Two of these join the front plate of a film cutter's trolley to the plastic pads that slide on its mast, one on each side of the mast; the shop needs 24 a year. Measure from the front plate's rear face and from the trolley's underside. The plate's M5 screws enter at heights of 12 and 118 mm. The pad is 52 mm wide and 130 mm high, lies flat against the inner face with its middle 45.7 mm back, and takes M5 screws from outside at 25 and 105 mm. On one side a hot knife is held by M4 screws, 31.7 mm back, at 48 and 82 mm. On the other, three inductive switches on the back of the mast find the trolley by the bar's inner face: their sensing ends lie 75.7 to 91.7 mm back and 4.3 mm from that face. The cutting load tips the trolley and presses about 230 N outward on a pad's end.

The pad needs flat support over its full height, and the front plate needs an edge to screw into. A sawn length of flat bar gives both. I take 88.9 × 9.53 mm in 6061-T6, cut to 130 mm. It reaches 17 mm past the pad's rear edge and so covers 13 of the 16 mm of the switches' ends; a bar that only backs the pad would miss them.

The 230 N bends the bar away from the front plate: 230 × 45.7 = 10.5 N m. Spread over half the height, 65 × 9.53² / 6 = 984 mm³, that is 11 MPa. The same moment levers on the edge joint, whose half-thickness is only 4.8 mm, so one M5 screw sees about 2.2 kN. I therefore tap the edge 13 mm deep. The thread leaves 2.3 mm of wall on each side, which is the reason not to go thinner.

Pad holes are plain 5.5 mm. Both bars get the knife's M4 threads although only one uses them, so one drilling set-up makes either side.

The part in CadQuery (millimetres):

```python
"""Trolley side. x runs back from the pad's middle, which is 45.7 behind the front plate's rear face; y = 0 is the middle of the bar's thickness, and z = 0 the trolley's underside."""

import math
import cadquery as cq

GAUGE_10 = 3.42
PLATE_10 = 9.53
PITCH = {3: 0.5, 4: 0.7, 5: 0.8, 6: 1, 8: 1.25, 10: 1.5, 12: 1.75, 16: 2, 6.35: 0.907, 15.88: 1.411}  # the last two are 1/4-28 and 5/8-18 UNF
CLEAR = {3: 3.4, 4: 4.5, 5: 5.5, 6: 6.6, 8: 9, 10: 11, 12: 14}
MAST_SLOT = 15
HTD, BELT_BACK = {5: (0.57, 1.6), 8: (0.69, 2.6)}, 2.4  # by pitch: the pitch line's height over a pulley's teeth, and the radius of its grooves
BELT_PITCH = 5
LIFT_TEETH = 32
TROLLEY_HEIGHT = 130
PAD_SCREWS = (25, 105)
SIDE_WIDTH, SIDE_SCREWS = 88.9, (12, 118)
KNIFE_SCREWS = ((-14, 48), (-14, 82))


def tap(part, plane, points, d, depth):
    """Blind tapped holes, drilled three pitches deeper than the thread."""
    return (
        part.copyWorkplane(plane)
        .pushPoints(points)
        .circle(d / 2)
        .cutBlind(depth)
        .copyWorkplane(plane)
        .pushPoints(points)
        .circle(round(d - PITCH[d], 1) / 2)
        .cutBlind(depth + 3 * PITCH[d])
    )


def tip_radius(teeth, pitch=BELT_PITCH):
    return teeth * pitch / (2 * math.pi) - HTD[pitch][0]


BELT_X = -MAST_SLOT - tip_radius(LIFT_TEETH)
TROLLEY_X = BELT_X - BELT_BACK - GAUGE_10

front = cq.Workplane("YZ", origin=(TROLLEY_X, 0, 0))
face = cq.Workplane("XZ", origin=(0, -PLATE_10 / 2, 0))

side = cq.Workplane("XY", origin=(TROLLEY_X, 0, 0)).box(
    SIDE_WIDTH, PLATE_10, TROLLEY_HEIGHT, centered=(False, True, False)
)
side = tap(side, front, [(0, z) for z in SIDE_SCREWS], 5, 13)
side = side.copyWorkplane(face).pushPoints([(0, z) for z in PAD_SCREWS]).hole(CLEAR[5])
side = side.copyWorkplane(face).pushPoints(KNIFE_SCREWS).hole(4)

result = side
```
